Design the back of a motor-driven vertical slide with 165 mm of stroke. The datum is the middle of its back: x forward, y sideways, z up.

- Hub, behind: M5 countersunk screws at y ±13, z −13, 22 and 41; 4 mm dowels, 5 mm proud, at y 0, z 6 and −20.
- Two rails, 12 wide and 210 long, at x 5, y ±28; M3 screws every 25 mm from z −100 to 100. Their blocks reach y ±41.5.
- Two end blocks, 84 wide and 7 thick, centred at z ±109.5: M3 from behind at y ±28, M2.5 from the sides at x 10.
- Limit switches, M5 x 0.5, at y 10, z −97 and 82.
- Carriage wings pass over the sides from x 18; moving cheeks pass at y ±46, from x 14 forward.

The carriage brings 30 N m of forward tipping at any height. Dry shop floor, 30 a year.

The base must hold two rails parallel and carry 30 N m to the hub when the carriage stands beyond it. I mill it from 6061-T6 as a shallow channel, 226 mm long and 90 mm wide, then tumble it and leave it bare.

The floor is 5 mm thick. Between the rails it rises to 6.5 mm: the 1.5 mm step aligns the rails' inner edges and stops the end blocks, and gives the countersunk screws and dowels more depth. Side walls 3 mm thick rise to x 14.5, which leaves 3.5 mm under the carriage's wings and 0.5 mm beside the rail blocks.

The walls do most of the stiffening. Across the upper pair of hub screws the section has about 4,050 mm⁴, so 30,000 × 10.9 / 4,050 = 81 MPa, without counting the steel rails. One hub dowel enters a round hole and the other a slot.

The model, in FreeCAD:

```python
"""Slide base."""

import FreeCAD as App
import Part
from FreeCAD import Vector

FRONT = Vector(1, 0, 0)
BACK = Vector(-1, 0, 0)
SIDES = (-1, 1)  # near, far
CLEAR = {2: 2.4, 2.5: 2.9, 3: 3.4, 4: 4.5, 5: 5.5, 6: 6.6, 8: 9, 10: 10.4}
LEAD_IN = 0.4
SLOT_PLAY, SLOT_GIVE = 0.02, 0.5  # the slot for the second dowel of a pair: its play across, and its room each way along
MOUNT_SCREWS = [(s * 13, z) for z in (277, 312, 331) for s in SIDES]  # y, height above the shop floor; the datum stands at SLIDE_Z
MOUNT_DOWELS = (270, 296)  # heights above the shop floor
SLIDE_Z = 290
SLIDE_HALF = 113
SLIDE_W = 45
BASE_T = 5
RIB_T = 6.5
WALL_Y = 42
WALL_X = 14.5
CAP_T = 7
BASE_SEATS = [(0, 0, z - SLIDE_Z) for z in MOUNT_DOWELS[::-1]], BACK, 4, RIB_T
CAP_IN, CAP_Z = SLIDE_HALF - CAP_T, SLIDE_HALF - CAP_T / 2
CAP_BACK_Y = 28
CAP_SIDE_X = 10
RAIL_Y = 28
RAIL_W = 12
RAIL_HOLES = range(-100, 101, 25)
STROKE = 165
WEB_Z = (-14.5, -0.5)
LIMIT_Y = 10
LIMIT_Z = (WEB_Z[0] - STROKE / 2, WEB_Z[1] + STROKE / 2)


def both(half):
    return -half, half


def block(x, y, z):
    return Part.makeBox(x[1] - x[0], y[1] - y[0], z[1] - z[0], Vector(x[0], y[0], z[0]))


def stepped(points, out, *profile):
    """Holes of a profile (diameter, depth), from the face inward."""
    cutters = []
    for p in points:
        for (d1, z1), (d2, z2) in zip(profile, profile[1:]):
            start = Vector(*p) - out * z1
            if d1 == d2:
                cutters.append(Part.makeCylinder(d1 / 2, z2 - z1, start, out * -1))
            else:
                cutters.append(Part.makeCone(d1 / 2, d2 / 2, z2 - z1, start, out * -1))
    return cutters


def drilled(points, out, d, depth):
    return stepped(points, out, (d, 0), (d, depth))


def fitted(points, out, d, depth):
    """A reamed or bored seat with a lead-in."""
    return stepped(points, out, (d + 2 * LEAD_IN, 0), (d, LEAD_IN), (d, depth))


def slot_wire(center, along, across, r):
    """A slot's outline, with its end arcs centred SLOT_GIVE each way along."""
    a, b = center - along * SLOT_GIVE, center + along * SLOT_GIVE
    side = across * r
    return Part.Wire([
        Part.LineSegment(a - side, b - side).toShape(),
        Part.Arc(b - side, b + along * r, b + side).toShape(),
        Part.LineSegment(b + side, a + side).toShape(),
        Part.Arc(a + side, a - along * r, a - side).toShape(),
    ])


def hole_and_slot(pair, out, d, depth):
    """Takes two dowels: a reamed hole places the piece, and a slot that points at the hole clocks it and leaves their distance free."""
    cutters = fitted(pair[:1], out, d, depth)
    first, second = (Vector(*p) for p in pair)
    along = (second - first).normalize()
    across = out.cross(along)
    for levels in (((0, LEAD_IN), (LEAD_IN, 0)), ((LEAD_IN, 0), (depth, 0))):
        wires = [slot_wire(second - out * below, along, across, (d + SLOT_PLAY) / 2 + wider) for below, wider in levels]
        cutters.append(Part.makeLoft(wires, True, True))
    return cutters


def countersunk(points, out, size, depth):
    top = 2.24 * size + 0.02
    return stepped(points, out, (top, 0), (CLEAR[size], (top - CLEAR[size]) / 2), (CLEAR[size], depth))


CAP_BACK_SCREWS = [(0, s * CAP_BACK_Y, 0) for s in SIDES]

ends = both(CAP_Z)
part = block((0, WALL_X), both(SLIDE_W), both(SLIDE_HALF))
part = part.cut(block((BASE_T, WALL_X), both(WALL_Y), both(SLIDE_HALF)))
part = part.fuse(block((0, RIB_T), both(RAIL_Y - RAIL_W / 2), both(CAP_IN)))  # shoulder for rails and end blocks
part = part.removeSplitter()

part = part.cut(drilled([(BASE_T, s * RAIL_Y, z) for s in SIDES for z in RAIL_HOLES], FRONT, 3, BASE_T))
part = part.cut(countersunk([(RIB_T, y, z - SLIDE_Z) for y, z in MOUNT_SCREWS], FRONT, 5, RIB_T))
part = part.cut(hole_and_slot(*BASE_SEATS))
part = part.cut(drilled([(RIB_T, LIMIT_Y, z) for z in LIMIT_Z], FRONT, 5, RIB_T))  # M5 x 0.5
part = part.cut(drilled([(x, y, z) for x, y, _ in CAP_BACK_SCREWS for z in ends], BACK, CLEAR[3], BASE_T))
for s in SIDES:
    part = part.cut(drilled([(CAP_SIDE_X, s * SLIDE_W, z) for z in ends], Vector(0, s, 0), CLEAR[2.5], SLIDE_W - WALL_Y))

result = part
Part.show(result)
```
